This block anchors the lead screw and two guide rods at one end of a syringe pump. Datum in mm: x from the face toward the pusher (negative inward), y from the screw, z from the underside.
- Screw at z 12, thrust 334 N either way and 650 N at a stall, in two 626 bearings (19 × 6) with a 0.1 shim between them. A 10 mm collar passes toward the pusher.
- A 3 mm motor plate, 46.4 wide and up to z 29, clamps the bearings from the far side at x −20.5; M4 at y ±18.5, z 12.
- Beyond it, a 28 mm pulley, whose belt runs down, and the screw's end, to x −49.
- Rods: 9.98 mm, y ±47.5, z 12, to x −49.5.
- Pusher housings and stop collars enter to x −21, from y ±36.5 outward, up to z 23.
- Base plate: M4 at (−6, ±14), (−35, ±38).
- End cover 108 × 32 × 2; M3 at y ±33, z 27.5.
- Stores a 2.5 mm hex key, 56 mm leg, held by a 4 × 1.5 magnet at its tip.
- 1,500 yearly.

Screw and rods must stay parallel under 334 N, so I mill one block of 6061-T6, 52.5 × 114 × 34 mm, and bore all three axes in one set-up. It is anodised, with the fits masked.

The bearing seat is 18.995 mm, a light press. It is 11.85 mm deep against 12.1 mm of rings and shim, so they stand 0.25 mm proud and the motor plate clamps them instead of landing on the block. A 14 mm throat passes the collar and leaves a shoulder for the outer ring.

The pulley gets a chamber 47 × 30 mm, open below for the belt. Two recesses, 22 mm deep and 23.5 mm high, let the pusher's housings and the stops in. The rods are locked by set screws from below. The key lies in a 4.2 mm hole, 50 mm deep, in the rear face, with the magnet glued to the hole's floor.

The part in CadQuery (millimetres):

```python
"""Drive block."""

import cadquery as cq

BLOCK_W, BLOCK_H, EDGE, LEAD_IN = 114, 34, 0.8, 0.5
AXIS_Z = 12
ROD_Y = 47.5
ROD_D = 10
NOTCH_Y, NOTCH_H, NOTCH_L, NOTCH_R = 36, 23.5, 22, 4.2  # recesses that the pusher's bearings enter
DRIVE_L = 52.5
DRIVE_SCREWS = [(x, s * y) for x, y in ((-6, 14), (-35, 38)) for s in (-1, 1)]
DRIVE_SET = -31
CHAMBER_X, CHAMBER_W, CHAMBER_H, CHAMBER_R = -20.5, 47, 30, 6.5  # room for the pulley
COVER_W, COVER_H, COVER_T = 108, 32, 2
COVER_SEAT = (COVER_W + 0.4, COVER_H + 0.2)
THROAT_D = 14
UPRIGHT_FEET = [(y, 27.5) for y in (-33, 33)]
KEY_AT = (-12, 29)
KEY_HOLE = (4.2, 50)
BEARING_D = 19
BEARING_B = 6
FIXED_SEAT = BEARING_D - 0.005
SHIM, RING_PROUD = 0.1, 0.25  # a shim between the outer rings preloads the fixed pair, and the motor plate clamps them
RETAINER_Y = 18.5
CHAMBER_FLOOR = CHAMBER_X + RING_PROUD
FIXED_DEPTH = 2 * BEARING_B + SHIM - RING_PROUD
PITCH = {3: 0.5, 4: 0.7, 6: 1}


def across(x):
    """The workplane at x, with y and z as its axes, facing +x."""
    return cq.Workplane("YZ", origin=(x, 0, 0))


def drilled(d, depth, places):
    return places.circle(d / 2).extrude(depth)


def tapped(d, depth, places):
    """A blind thread, drilled three pitches deeper."""
    return drilled(d, depth, places).union(drilled(d - PITCH[d], depth + 3 * PITCH[d], places))


def seat(d, depth, x, y, z):
    """A fitted bore with a lead-in."""
    lead_in = cq.Solid.makeCone(d / 2 + LEAD_IN, d / 2, LEAD_IN, cq.Vector(x, y, z), cq.Vector(1, 0, 0))
    return drilled(d, depth, across(x).pushPoints([(y, z)])).union(cq.Workplane(obj=lead_in))


def recess(w, h, depth):
    """A pocket in the cover's side, open below, with rounded upper corners."""
    return (
        across(-DRIVE_L)
        .center(0, (h - 1) / 2)
        .rect(w, h + 1)
        .extrude(depth)
        .edges("|X and >Z")
        .fillet(CHAMBER_R)
    )


def notches():
    """The two recesses of an end block."""
    return (
        cq.Workplane("YZ")
        .polyline([(NOTCH_Y, -1), (60, -1), (60, NOTCH_H), (NOTCH_Y, NOTCH_H)])
        .close()
        .extrude(-NOTCH_L)
        .edges("|X and >Z and <Y")
        .fillet(NOTCH_R)
        .mirror("XZ", union=True)
    )


drive = (
    cq.Workplane("XY")
    .box(DRIVE_L, BLOCK_W, BLOCK_H, centered=(False, True, False))
    .translate((-DRIVE_L, 0, 0))
    .faces(">Z")
    .edges()
    .chamfer(EDGE)
    .cut(notches())
    .cut(recess(*COVER_SEAT, COVER_T))
    .cut(recess(CHAMBER_W, CHAMBER_H, DRIVE_L + CHAMBER_FLOOR))
    .cut(seat(FIXED_SEAT, FIXED_DEPTH, CHAMBER_FLOOR, 0, AXIS_Z))
    .cut(drilled(THROAT_D, DRIVE_L, across(-DRIVE_L).pushPoints([(0, AXIS_Z)])))
    .cut(drilled(ROD_D, DRIVE_L, across(-DRIVE_L).pushPoints([(y, AXIS_Z) for y in (-ROD_Y, ROD_Y)])))
    .cut(tapped(4, 9, across(CHAMBER_FLOOR).pushPoints([(y, AXIS_Z) for y in (-RETAINER_Y, RETAINER_Y)])))
    .cut(tapped(3, 8, across(COVER_T - DRIVE_L).pushPoints(UPRIGHT_FEET)))
    .cut(tapped(4, 12, cq.Workplane("XY").pushPoints(DRIVE_SCREWS)))
    .cut(drilled(4, AXIS_Z, cq.Workplane("XY").pushPoints([(DRIVE_SET, y) for y in (-ROD_Y, ROD_Y)])))
    .cut(drilled(*KEY_HOLE, cq.Workplane("XZ", origin=(0, BLOCK_W / 2, 0)).pushPoints([KEY_AT])))
)

result = drive
```
